- Joins the roll motor of a handheld camera stabiliser to a standard prong joint.
- Datum: the motor's axis, and the rear face of the 1.5 mm floor of the cup that surrounds the motor.
- Motor base, ahead of that floor: four M3 threads in two crossed pairs, 16 and 19 mm apart, at 45° to the vertical. Seen from behind, the 16 mm pair runs from upper left to lower right. Screws may enter by 3.5 mm.
- The motor's bearing tube, 9 mm across, stands 1 mm out of the floor.
- The cup has a 3.3 mm hole, 12 mm to the left of the axis seen from behind, to set its angle.
- Joint axis: side to side, 15.5 mm behind the datum and 19 above. It meets three prongs, 3 mm thick with 3.2 gaps and ends of 7.5 mm radius, on an M5 screw.
- Load: knocks from any side. Up and down they reach about 1.5 N m, where the joint slips.
- Needed: 50 a year.

A knock can bend this piece up, down or sideways, so it mustn't have a weak direction. Filament would split between its layers. I sinter it in PA12, lying on its side, with spine and prongs in the plane of the layers.

A round plate, 32.5 mm across and 4.6 thick, backs the cup's floor. A spine 9.2 mm wide runs up it and turns rearward into two 3 mm prongs. The spine continues down between the screws to stiffen the plate. At the upper screws, where their head pockets cut into its sides, plate and spine together have a section modulus of about 77 mm³. There 1.5 N m makes about 20 MPa, half of what PA12 bears.

The screw heads sit 3 mm from the plate's front. With the cup's floor that makes 4.5 mm under the head, so M3 × 8 screws enter the motor by 3.5.

A blind seat 1.4 mm deep clears the bearing tube. A 3 mm peg enters the cup's hole, so the four screws find their threads. The prongs' ends have a small lead-in.

The model, in CadQuery:

```python
"""Roll mount. The origin is the datum: the motor's axis, at the plate's front face. x runs rearward, z up."""

import math
import cadquery as cq

LEAD_IN = 0.4  # chamfer at the mouths of seats and bores
PLAY = 0.3  # between a printed pocket and what lies in it
M3_CLEAR = 3.4
MOTOR_L = 23
TUBE_D = 9
BASE_HOLES = [(s * span / 2 * math.cos(math.radians(a)), s * span / 2 * math.sin(math.radians(a))) for span, a in ((16, 45), (19, 135)) for s in (1, -1)]
CUP_FLOOR = 1.5
PEG_X = -12
PEG_D = 3
PEG_H = 1.3
ARM_T = 4.5
ARM_REAR = 42.5
ROLL_BASE = ARM_REAR + ARM_T + MOTOR_L
MOUNT_X, MOUNT_T, MOUNT_D = ROLL_BASE + CUP_FLOOR, 4.6, 32.5
BASE_GRIP, HEAD_ROOM = 4.5, 6.2  # under and round the heads of the base screws
FINGER_T, FINGER_GAP, FINGER_R, FINGER_HOLE, FINGER_ROOM = 3, 3.2, 7.5, 5.3, 8.1
FINGER_PITCH = (FINGER_T + FINGER_GAP) / 2
TWO_W = 2 * FINGER_T + FINGER_GAP
HEAD_JOINT = (87, 19)  # x and z from where the stabiliser's roll and pitch axes cross, MOUNT_X ahead of the datum
SPINE_T, SPINE_FOOT = 6.4, -12  # the riser runs on down the roll mount, between its screws


def cup_peg():
    """Stands on the link that carries a motor, and enters the floor of its cup."""
    return (
        cq.Workplane("YZ")
        .center(PEG_X, 0)
        .circle(PEG_D / 2)
        .extrude(-PEG_H)
        .faces("<X")
        .edges()
        .chamfer(LEAD_IN)
    )


def tube_seat(depth):
    """The blind, flat-bottomed seat for a motor's bearing tube, with a lead-in; its mouth is x = 0."""
    radius = (TUBE_D + PLAY) / 2
    return (
        cq.Workplane("XY")
        .polyline([(0, 0), (0, radius + LEAD_IN), (LEAD_IN, radius), (depth, radius), (depth, 0)])
        .close()
        .revolve(360, (0, 0), (1, 0))
    )


joint_x, joint_z = HEAD_JOINT[0] - MOUNT_X, HEAD_JOINT[1]
plate = cq.Workplane("YZ").circle(MOUNT_D / 2).extrude(MOUNT_T).faces(">X").edges().chamfer(0.5)

# spine, riser and fingers
under = joint_z - FINGER_R
riser = (
    cq.Workplane("XZ")
    .polyline([(0, SPINE_FOOT), (MOUNT_T, SPINE_FOOT), (SPINE_T, 3), (SPINE_T + 0.8, under - 2), (SPINE_T + 2.4, under), (joint_x, under)])
    .threePointArc((joint_x + FINGER_R, joint_z), (joint_x, joint_z + FINGER_R))
    .lineTo(0, joint_z + FINGER_R)
    .close()
    .moveTo(joint_x, joint_z)
    .circle(FINGER_HOLE / 2)
    .extrude(TWO_W / 2, both=True)
)
gap = cq.Workplane("XY").box(2 * FINGER_ROOM, FINGER_GAP, 2 * joint_z).translate((joint_x, 0, joint_z))

# lead-in round the fingers' ends
lead_in = (
    cq.Workplane("YZ", origin=(joint_x, 0, 0))
    .pushPoints([(y + s * FINGER_T / 2, joint_z + FINGER_R) for y in (-FINGER_PITCH, FINGER_PITCH) for s in (-1, 1)])
    .polygon(4, 2 * LEAD_IN)
    .revolve(180, (0, joint_z), (1, joint_z))
)

mount = plate.union(riser).cut(gap).cut(lead_in)
mount = (
    mount.copyWorkplane(cq.Workplane("YZ", origin=(joint_x, 0, 0)))
    .pushPoints([(x, -y) for x, y in BASE_HOLES])
    .cboreHole(M3_CLEAR, HEAD_ROOM, joint_x + CUP_FLOOR - BASE_GRIP, joint_x)
)

result = mount.cut(tube_seat(1.4)).union(cup_peg())
```
